A carry case is lifted by this folding handle, with up to 70 N at the middle of its grip. It turns 90° on two 3 mm pins whose axis, the datum, lies 8.2 mm in front of the case's wall; from there the wall falls away by 2° toward the folded grip. On each side a leg fits between a lug face 45.1 mm and a guard face 55.8 mm from the centre. Each lug has two shallow grooves that start 7 mm from the pin, one along the folded and one along the upright position, to hold the handle there. A soft grip 19 mm thick will be moulded round the middle, and at least 30 mm must stay free between it and the wall. Make 20,000 a year, for outdoor use from -40 to 80 °C.

PP-GF30 is stiff enough for a slim arch and is injection-moulded on a middle parting plane. A core pin from each side forms the pivot holes.

- **Legs:** 6.5 mm thick and 15 mm wide. Square heels, 7.9 mm behind the pivot, meet the wall and stop the handle upright.
- **Bar:** 7.5 x 12 mm under the grip, at 43 mm from the pivot, which leaves about 40 mm for the fingers. With 70 N in the middle of a 98.5 mm span, 1,724 N·mm on a section modulus of 106 mm³ gives 16 MPa.
- **Grip seat:** the arch steps down to the bar, so the soft grip ends against shoulders. Three slots through most of the bar's depth thin it and key the grip.
- **Detent:** a rounded ridge on each leg's inner face springs about 0.6 mm into the lug's grooves.
- **Coring:** pockets open on the side that faces the case when folded, with 2.1 mm walls.

CAD program (CadQuery, mm):

```python
"""Handle."""

import cadquery as cq

PIN_HOLE = 3.2
LEG_IN, LEG_OUT, LEG_T, HEEL, WAIST = 46, 52.5, 15, 7.9, (21, 26)
HANDLE_H, HANDLE_T, CROWN_R = 49, 17, 6.5
ARCH_OUT, ARCH_IN = [(LEG_OUT, 36, 12), (43.5, HANDLE_H, 3)], [(30, 39), (LEG_IN, 34, 7)]
HANDLE_WALL, BAR_Y, BAR_H, BAR_T, BAR_SLOT, BAR_PITCH = 2.1, 43, 7.5, 12, (21, 3), 23.5
DETENT_R, DETENT_H, DETENT_SPAN = 3, 1.6, (8, 13)
GRIP_ZONE = [(-30.5, 32), (30.5, 32), (40, 53), (-40, 53)]


def profile(*corners):
    """A closed wire through corners (u, v), or (u, v, radius) where one is rounded."""
    wire = cq.Wire.makePolygon([cq.Vector(*c[:2]) for c in corners], close=True)
    face = cq.Face.makeFromWires(wire)
    for c in corners:
        if len(c) == 3:
            point = cq.Vector(*c[:2])
            corner = min(face.Vertices(), key=lambda v: (v.Center() - point).Length)
            face = face.fillet2D(c[2], [corner])
    return face.outerWire()


def symmetric(corners):
    """The corners of a profile's right half, then those of its left half."""
    return [*corners, *((-u, *rest) for u, *rest in reversed(corners))]


def both_ways(outline, reach, draft):
    """An outline drawn out to both sides of the XY plane, with draft from there."""
    half = outline.extrude(reach, taper=draft)
    return half.union(half.mirror("XY"))


arch = profile(*symmetric([*ARCH_IN, (LEG_IN, -HEEL - 1), (LEG_OUT, -HEEL - 1), *ARCH_OUT]))
zone = profile(*GRIP_ZONE)
leg, arm = LEG_T / 2, HANDLE_T / 2

# From the side: slim legs with a square heel as the upright stop, and a rounded crown
side = profile((-HEEL, leg, 0.5), (WAIST[0], leg, 8), (WAIST[1], arm, 8), (HANDLE_H - 0.2, arm, CROWN_R),
               (HANDLE_H + 0.1, 0), (HANDLE_H - 0.2, -arm, CROWN_R), (WAIST[1], -arm, 8), (WAIST[0], -leg, 8),
               (0.3 - HEEL, -leg, leg - 1), (-HEEL - 0.1, 0))
handle = both_ways(cq.Workplane("XY").add(arch).toPending(), arm + 1, 1).intersect(
    cq.Workplane("YZ", origin=(-LEG_OUT - 1, 0, 0))
    .placeSketch(cq.Sketch().face(side))
    .extrude(2 * (LEG_OUT + 1))
)

# Detent ridges, the bar under the grip, pockets in the hidden side and pivot holes
ridge_x = LEG_IN + DETENT_R - DETENT_H
ridges = (
    cq.Workplane("XZ", origin=(0, DETENT_SPAN[1], 0))
    .pushPoints([(-ridge_x, 0), (ridge_x, 0)])
    .circle(DETENT_R)
    .extrude(DETENT_SPAN[1] - DETENT_SPAN[0])
)
grip = cq.Workplane("XY", origin=(0, 0, -HANDLE_T)).polyline(GRIP_ZONE).close().extrude(2 * HANDLE_T)
bar = both_ways(cq.Workplane("XY").center(0, BAR_Y).rect(2 * GRIP_ZONE[2][0], BAR_H), BAR_T / 2, 1)
pocket_outline = (
    cq.Sketch()
    .face(arch.offset2D(-HANDLE_WALL)[0])
    .face(zone.offset2D(HANDLE_WALL)[0], mode="s")
    .push([(0, -HEEL)])
    .rect(3 * LEG_OUT, HEEL - 1, mode="s")
    .reset()
    .push([(i * BAR_PITCH, BAR_Y) for i in (-1, 0, 1)])
    .slot(BAR_SLOT[0] - BAR_SLOT[1], BAR_SLOT[1])
    .reset()
)
pockets = (
    cq.Workplane("XY", origin=(0, 0, -arm))
    .placeSketch(pocket_outline)
    .extrude(HANDLE_T - 4, taper=0.6)
)
pin = cq.Workplane("YZ", origin=(-LEG_OUT, 0, 0)).circle(PIN_HOLE / 2).extrude(2 * LEG_OUT)

result = handle.union(ridges).cut(grip).union(bar).cut(pockets).cut(pin)
```
